The middle section of an RC servo's housing carries motor and potentiometer below and gears above; 200,000 are needed a year, for dusty use. With x from the output axis and z from the servo's underside, it fits a 41 x 20.5 mm space centred on x = 10, meets covers at z = 6 and 27.6, and passes four 2 mm screws at x = -7.9 and 27.9, y = ±7.7. The motor (17 mm, 5 mm boss, M1.6 screws at y = ±5.5) sits at x = 19.7 and an 11 mm potentiometer at x = 0, both faces at z = 24.3. The potentiometer is 5 mm deep, with a 2 mm wide lug out to x = -6.5, a 2 x 5 mm thread-forming screw beside it at x = 7.3, and a 2 mm shaft that passes up through the deck and the bush above. A control board 15.6 mm wide lies against the case's ribs with its upper face at z = 5.7, clear of the 18 mm long motor, and the bottom cover's lip enters the case by 0.5 mm. Above come a 5 mm bore bush at z = 28.6 to 31.1, loaded 190 N sideways; a 4.04 mm knurled bush at x = 11, flange seat at z = 26.2; and a 2 mm pin at x = 20.3 from z = 29.7, over the motor's pinion (top z = 27.9). A 14.8 mm wheel turns about x = 11 at z = 26.5 to 27.5, and a 7.8 mm bore cup round the pin from z = 28.1 to 31.7.

One moulding has to locate every gear axis, so a single deck carries all the seats. PA6-GF30 is stiff and light, and injection moulding suits 200,000 a year. Walls are about 1.2 mm, the deck is 1.4 mm, and the long faces have 0.5 degrees of draft so that the core draws downward. The short press seats and the motor's screw holes are straight.

The bush sits on a 5.03 mm spigot, 0.03 mm tight. With 190 N acting 1.25 mm above its shoulder, the hollow spigot sees about 20 MPa. Three ribs brace its pedestal.

The pin stands over the motor pinion, so a 7.2 mm turret with a 1 mm roof bridges it. The turret is cut open toward the wheel, with 0.25 mm clearance. This leaves about 0.6 mm of wall beside the pin, the thinnest loaded place.

The motor's seat is 5.03 mm at its mouth and narrows inward, which centres the boss. Lips at the upper seam locate the cover, and two 8 mm tongues rise 2.8 mm above it to guide the cover on.

CAD program (FreeCAD, mm):

```python
"""Middle case."""

from math import radians, tan

import FreeCAD as App
import Part
from FreeCAD import Vector

case_l, case_w, corner_r = 40.4, 20, 0.5
case_x = 10  # middle of the case, from the output axis
draft = 0.5
edge_r = 0.2
lower_seam, upper_seam = 6, 27.6
wall = 1.2
inner_r, floor_r = 0.6, 0.3  # inside corners: upright, and where a wall meets its floor
lip_t, lip_play = 0.75, 0.08  # locating lip at the upper seam
screw_inset = 2.3
screw_dx, screw_dy = case_l - 2 * screw_inset, case_w - 2 * screw_inset
screw_hole_d, pilot_d, post_r = 2.2, 1.6, 2.1
lead_in = 0.3
backlash = 0.015
moulded_backlash = 0.02
wide_backlash = 0.045  # one hobbed gear of each mesh is cut thinner, to run free on the centres of a moulded case
motor_teeth, wheel_1_teeth = (0.3, 10, 0.4, backlash), (0.3, 48, -0.4, wide_backlash)
pinion_2_teeth, wheel_3_teeth = (0.3, 13, 0.4, backlash), (0.3, 49, -0.4, wide_backlash)
pinion_3_teeth, output_teeth = (0.4, 14, 0.3, wide_backlash), (0.4, 41, -0.3, moulded_backlash)


def centres(a, b):
    return a[0] * (a[1] + b[1]) / 2


def tip_d(teeth):
    module, count, shift, _ = teeth
    return module * (count + 2 + 2 * shift)


centre_x = centres(output_teeth, pinion_3_teeth)
far_x = centre_x + centres(wheel_3_teeth, pinion_2_teeth)
motor_x = centre_x + centres(wheel_1_teeth, motor_teeth)
deck_z, deck_t, upper_lip_h = 25.7, 1.4, 0.8
deck_under = deck_z - deck_t
guide_l, guide_h = 8, 2.8  # tongues that clock the top cover before the pins meet its bushes
turret_d, turret_z, turret_roof = 7.2, 29.4, 1  # bridges the motor pinion
socket_d, socket_depth, socket_press = 4.6, 2, 0.015  # carries the far pin
wheel_gap = 0.25
pedestal_d, pedestal_rib_l, pedestal_rib_h, pot_bore_d = 6.4, 7, 2.5, 2.3
rib_t, cradle_dx, cradle_y, ledge_x, ledge_y, rib_step_z = 1, 6.5, 6.3, 4.5, 6.6, 6.8
pin_d = 2
bush_d = 4
bush_l = 2.2
bush_flange_t = 0.3
wheel_1_t = 1
wheel_2_t = 1.2
face_gap, drum_gap = 0.6, 0.5  # either side of the second wheel's teeth, and under the third wheel
pinion_3_l = 3.9
drum_roof = 1.6
pinion_1_l = wheel_2_t + 2 * face_gap
gear_1_z = deck_under + bush_l
wheel_2_z = gear_1_z + wheel_1_t + face_gap
gear_3_z = gear_1_z + wheel_1_t + pinion_1_l
wheel_3_z = gear_3_z + pinion_3_l
drum_h = wheel_3_z - drum_gap - wheel_2_z
socket_z = wheel_2_z + drum_h - drum_roof
far_pin_z = socket_z - socket_depth
lower_bush = (5, 8, 2.5)
ring_press = 0.03
output_z = 28.6
motor_l = 18
motor_boss_d = 5
motor_screw_dy = 11
motor_screw_hole_d = 1.8
motor_play = 0.015
pot_d, pot_h, pot_play, pot_proud = 11, 5, 0.05, 0.25
pot_lug_w = 2
pot_screw_x = 7.3
pot_screw_l = 5
board_w = 15.6
board_gap = 0.6  # the case ribs hold the board off the motor's end
board_top = deck_under - motor_l - board_gap
slope = tan(radians(draft))
screw_places = [(case_x + i * screw_dx / 2, j * screw_dy / 2) for i in (-1, 1) for j in (-1, 1)]
motor_screw_places = [(motor_x, j * motor_screw_dy / 2) for j in (-1, 1)]


def top_edges(shape):
    top = max(e.CenterOfMass.z for e in shape.Edges)
    return [e for e in shape.Edges if abs(e.CenterOfMass.z - top) < 0.001]


def rounded_rectangle(x, y, z, length, width, radius):
    dx, dy = length / 2 - radius, width / 2 - radius
    arcs = []
    for k, (i, j) in enumerate([(1, 1), (-1, 1), (-1, -1), (1, -1)]):
        centre = Vector(x + i * dx, y + j * dy, z)
        arcs.append(Part.makeCircle(radius, centre, Vector(0, 0, 1), 90 * k, 90 * k + 90))
    edges = []
    for k in range(4):
        start, end = arcs[k].Vertexes[-1].Point, arcs[(k + 1) % 4].Vertexes[0].Point
        edges += [arcs[k], Part.makeLine(start, end)]
    return Part.Wire(edges)


def case_plan(z, inset=0, radius=corner_r):
    return rounded_rectangle(case_x, 0, z, case_l - 2 * inset, case_w - 2 * inset, radius)


def case_block(z, height, inset=0, radius=corner_r):
    """The case plan raised or sunk from z, narrowing with the draft."""
    shrink = slope * abs(height)
    return Part.makeLoft([case_plan(z, inset, radius), case_plan(z + height, inset + shrink, radius - shrink)], True, True)


def corner_blocks(z, height, radius, end_radius):
    """The four corners of the case, each out to a radius round its screw."""
    size = 8  # between the centres of the rounded corners
    blocks = []
    for i in (-1, 1):
        for j in (-1, 1):
            x, y = case_x + i * (screw_dx + size) / 2, j * (screw_dy + size) / 2
            ends = [rounded_rectangle(x, y, end_z, size + 2 * r, size + 2 * r, r)
                    for end_z, r in ((z, radius), (z + height, end_radius))]
            blocks.append(Part.makeLoft(ends, True, True))
    return blocks


def drafted_box(x, y, z, length, width, height):
    """A box centred on x, y that narrows with the draft away from z."""
    shrink = slope * abs(height)
    box = Part.makeWedge(-length / 2, 0, -width / 2, shrink - width / 2, shrink - length / 2,
                         length / 2, abs(height), width / 2, width / 2 - shrink, length / 2 - shrink)
    box.rotate(Vector(0, 0, 0), Vector(1, 0, 0), 90 if height > 0 else -90)
    box.translate(Vector(x, y, z))
    return box


def cone(x, y, z, r1, r2, height):
    return Part.makeCone(r1, r2, height, Vector(x, y, z))


def drafted_hole(x, y, z, radius, height):
    return cone(x, y, z, radius, radius - slope * height, height)


def lip(z, height, inset):
    """A locating rim that enters the next case piece, between its screw posts."""
    rim = case_block(z, height, inset)
    rim = rim.makeChamfer(edge_r, top_edges(rim))
    rim = rim.cut(case_block(z + height, -height, inset + lip_t))
    return rim.cut(corner_blocks(z, height, post_r + lead_in, post_r + lead_in))


def turned(points):
    """A half section of (radius, height) points, revolved about Z."""
    section = [Vector(r, 0, z) for r, z in points]
    face = Part.Face(Part.makePolygon(section + section[:1]))
    return face.revolve(Vector(0, 0, 0), Vector(0, 0, 1), 360)


def seat(x, d, mouth_z, end_z, mouth=lead_in):
    """A bore with a lead-in at its mouth."""
    inward = mouth if end_z > mouth_z else -mouth
    bore = turned([(0, mouth_z), (d / 2 + mouth, mouth_z), (d / 2, mouth_z + inward), (d / 2, end_z), (0, end_z)])
    return bore.translated(Vector(x, 0, 0))


height = upper_seam - lower_seam
flare = slope * height / 2
depth = deck_under - lower_seam
seat_z = deck_under - pot_h + pot_proud
seat_r = pot_d / 2 + pot_play

room = case_block(lower_seam, depth, wall - flare, inner_r)
room = room.makeFillet(floor_r, top_edges(room))
room = room.cut(corner_blocks(deck_under, -depth, post_r + slope * depth, post_r))

# Two ribs that cradle the motor and two beside the potentiometer; their feet stand inside the bottom cover's lip and carry the board
steps = [Part.makeBox(case_l, case_w, rib_step_z, Vector(case_x - case_l / 2, y, 0))
         for y in (board_w / 2, -board_w / 2 - case_w)]
ribs = []
for x, y in ((motor_x - cradle_dx, cradle_y), (ledge_x, ledge_y)):
    reach = (case_w - wall) / 2 - y
    for side in (-1, 1):
        rib = drafted_box(x, side * (y + reach / 2), deck_under, rib_t + 0.2, reach, board_top - deck_under)
        ribs.append(rib.cut(steps))

guides = []
span = case_w - 2 * (wall + lip_play - slope * (upper_seam - deck_z))
for side in (-1, 1):
    guide = drafted_box(centre_x, side * (span - rib_t) / 2, deck_z, guide_l, rib_t, upper_seam + guide_h - deck_z)
    guides.append(guide.makeChamfer(lead_in, top_edges(guide)))

well = case_block(upper_seam, deck_z - upper_seam, wall + lip_play + lip_t)
well = well.cut(corner_blocks(deck_z, upper_seam - deck_z, post_r + lead_in, post_r + lead_in))

turret = cone(far_x, 0, deck_z, turret_d / 2 + 0.05, turret_d / 2, turret_z - deck_z)
turret = turret.fuse(cone(far_x, 0, turret_z, socket_d / 2 + 0.05, socket_d / 2, socket_z - turret_z))
clear_r = tip_d(wheel_1_teeth) / 2 + wheel_gap
turret = turret.cut(cone(centre_x, 0, deck_z, clear_r, clear_r + slope * (socket_z - deck_z), socket_z - deck_z))

case = case_block(lower_seam, height, -flare, corner_r + flare)
case = case.cut(room).cut(well)
case = case.multiFuse([lip(upper_seam, upper_lip_h, wall + lip_play)] + ribs + guides).removeSplitter()
for x, y in screw_places:
    case = case.cut(drafted_hole(x, y, lower_seam, screw_hole_d / 2 + slope * height, height))

# Far pin's turret over the motor pinion, open toward the first wheel
case = case.fuse(turret).removeSplitter()
case = case.cut(cone(motor_x, 0, deck_under, motor_boss_d / 2 + motor_play, motor_boss_d / 2 - motor_play,
                     turret_z - turret_roof - deck_under))
case = case.cut(seat(far_x, pin_d - socket_press, socket_z, far_pin_z))
for x, y in motor_screw_places:
    case = case.cut(Part.makeCylinder(motor_screw_hole_d / 2, deck_t, Vector(x, y, deck_under)))

# Boss for the centre pin's bush
boss_top = gear_1_z - bush_flange_t
case = case.fuse(cone(centre_x, 0, deck_z, bush_d / 2 + wall + lead_in, bush_d / 2 + wall, boss_top - deck_z))
case = case.removeSplitter().cut(seat(centre_x, bush_d, boss_top, deck_under))

# Ribbed pedestal for the lower bush
spigot_r, spigot_top = (lower_bush[0] + ring_press) / 2, output_z + lower_bush[2]
pedestal = [turned([(0, deck_z), (pedestal_d / 2 + 0.05, deck_z), (pedestal_d / 2, output_z), (spigot_r, output_z),
                    (spigot_r, spigot_top - lead_in), (spigot_r - lead_in, spigot_top), (0, spigot_top)])]
rib_points = [Vector(x, -rib_t / 2, z) for x, z in (
    (0, deck_z), (pedestal_rib_l, deck_z), (pedestal_d / 2, deck_z + pedestal_rib_h), (0, deck_z + pedestal_rib_h))]
pedestal_rib = Part.Face(Part.makePolygon(rib_points + rib_points[:1])).extrude(Vector(0, rib_t, 0))
for angle in (90, 180, 270):
    pedestal.append(pedestal_rib.rotated(Vector(0, 0, 0), Vector(0, 0, 1), angle))
case = case.multiFuse(pedestal).removeSplitter()
case = case.cut(drafted_hole(0, 0, deck_under, pot_bore_d / 2 + 0.05, spigot_top - deck_under))

# Potentiometer seat with its keyway and screw boss
seat_h = deck_under - seat_z
case = case.multiFuse([
    cone(0, 0, seat_z, seat_r + rib_t, seat_r + rib_t + 0.1, seat_h),
    cone(pot_screw_x, 0, seat_z, post_r - 0.2, post_r - 0.1, seat_h),
]).removeSplitter()
case = case.cut(drafted_hole(0, 0, seat_z, seat_r + 0.05, seat_h))
case = case.cut(drafted_box(-seat_r, 0, seat_z, 3 * rib_t, pot_lug_w + 0.25, seat_h))
case = case.cut(drafted_hole(pot_screw_x, 0, seat_z, pilot_d / 2 + 0.02, pot_screw_l + 0.5))

result = case.removeSplitter()
Part.show(result)
```
